Maintenance staff reach an AGV's steering motor and battery isolator through a lid in the nose housing, and they need both hands free once it is open. From the hinge pin, which lies level with the housing's top, the lid reaches 455 mm forward and falls at 45° over the last 100 mm; the opening is 714 mm wide at the top and 752 at the foot of the slope. Two torque hinges of 5 N m each, with knuckles 84 mm long and 10 mm thick, sit 258 mm to each side of the middle and take M4 studs 20 mm from the pin and 28 to each side of the hinge's middle, while the slope carries two 22 mm locks at ±245 mm and two 22 mm push buttons at ±38, all 73 mm up from its foot and 0.2 kg together; 80 lids are made a year for a plant with oil mist and coolant.

The hinges decide the material. Together they hold 10 N m, and the lid should stay wherever it is left. In 2 mm aluminium the sheet weighs 1.9 kg with its centre about 0.24 m from the pin, which makes 4.5 N m, and the fittings add 0.8. The same lid in steel would need about 14 N m and would fall shut.

One laser-cut blank with a single 45° bend forms both top and slope, so there is no seam between them for coolant to enter. The lid doesn't seal its opening, though: coolant can still run in along the hinges, where the gap is 1.5 mm, and at the sides, so the motor and the isolator below must be splash-proof themselves. The top is 710 mm wide and the foot 748, which leaves a gap of about 2 mm to each side of the opening.

Notches of 86 mm clear the hinge knuckles. The studs are pressed in flush, so no screw heads show on top. Locks and buttons share one hole size, 22.3 mm. Powder coating protects the sheet.

The part in CadQuery (millimetres):

```python
"""Front lid, drawn where it sits on the AGV: x runs forward from the vehicle's middle and z up from the ground.
The hinge pin lies along y at x = 605, z = 620."""

import math
import cadquery as cq

HALF_W = 850  # half the body's width
TOP = 620
CREASE = 520
NOSE, NOSE_HALF = 1060, 375  # the flat of each nose
CORNER_X = 870
SKIN, SKIN_R, SEAM = 2, 2, 1.5  # sheet, its inner bend radius, and the gap between two panels
CHAMFER = TOP - CREASE
FACET = math.degrees(math.atan2(NOSE - CORNER_X, HALF_W - NOSE_HALF))  # sweep of the corner facets
HINGE_X, HINGE_Y, HINGE_L, HINGE_D = 605, 258, 84, 10
HINGE_STUDS = [(20, -28), (20, 28)]
LID_LOCK_Y, LID_BUTTON_Y, SLOPE_MID = 245, 38, 73  # the last is measured up the chamfer from the crease
BUTTON_HOLE = 22.3  # IEC 60947-5-1


def paired(points):
    """The points and their mirror images in x."""
    return [(way * x, y) for way in (1, -1) for x, y in points]


def setback(angle, outer=SKIN + SKIN_R):
    return outer * math.tan(math.radians(angle) / 2)


SLOPE = cq.Plane(origin=(NOSE, 0, CREASE), xDir=(0, 1, 0), normal=(1, 0, 1))  # outside of the lid's chamfer, y up the slope
LID_HALF = NOSE_HALF - CHAMFER * math.tan(math.radians(FACET) / 2)  # at the top of the mitre


def make_front_lid():
    """Top and chamfer of a service lid."""
    edge, half = NOSE - CHAMFER - setback(45), LID_HALF - SEAM / 2
    fall = CHAMFER * math.sqrt(2) - setback(45)
    back = HINGE_X + SEAM / 2
    outer = SKIN + SKIN_R

    def on_bend(r, angle):
        """A point of the bend's section, with the angle measured from the top."""
        a = math.radians(angle)
        return (edge + r * math.sin(a), TOP - outer + r * math.cos(a))

    # top and bend
    top = (
        cq.Workplane("XZ")
        .moveTo(back, TOP)
        .lineTo(back, TOP - SKIN)
        .lineTo(edge, TOP - SKIN)
        .threePointArc(on_bend(SKIN_R, 22.5), on_bend(SKIN_R, 45))
        .lineTo(*on_bend(outer, 45))
        .threePointArc(on_bend(outer, 22.5), (edge, TOP))
        .close()
        .extrude(half, both=True)
    )

    # hinge notches
    hinges = [(HINGE_X, -HINGE_Y), (HINGE_X, HINGE_Y)]
    notches = (
        cq.Workplane("XY", origin=(0, 0, TOP - SKIN))
        .pushPoints(hinges)
        .rect(HINGE_D + 2, HINGE_L + 2)
        .extrude(SKIN)
    )
    studs = (
        cq.Workplane("XY", origin=(0, 0, TOP - SKIN))
        .pushPoints([(hx + x, hy + y) for hx, hy in hinges for x, y in HINGE_STUDS])
        .circle(4 / 2)  # flush clinch studs
        .extrude(SKIN)
    )

    foot = NOSE_HALF - SEAM / 2
    slope = (
        cq.Workplane(SLOPE)
        .polyline([(-foot, 0), (foot, 0), (half, fall), (-half, fall)])
        .close()
        .pushPoints(paired([(LID_LOCK_Y, SLOPE_MID), (LID_BUTTON_Y, SLOPE_MID)]))
        .circle(BUTTON_HOLE / 2)
        .extrude(-SKIN)
    )
    return top.cut(notches).cut(studs).union(slope)


result = make_front_lid()
```
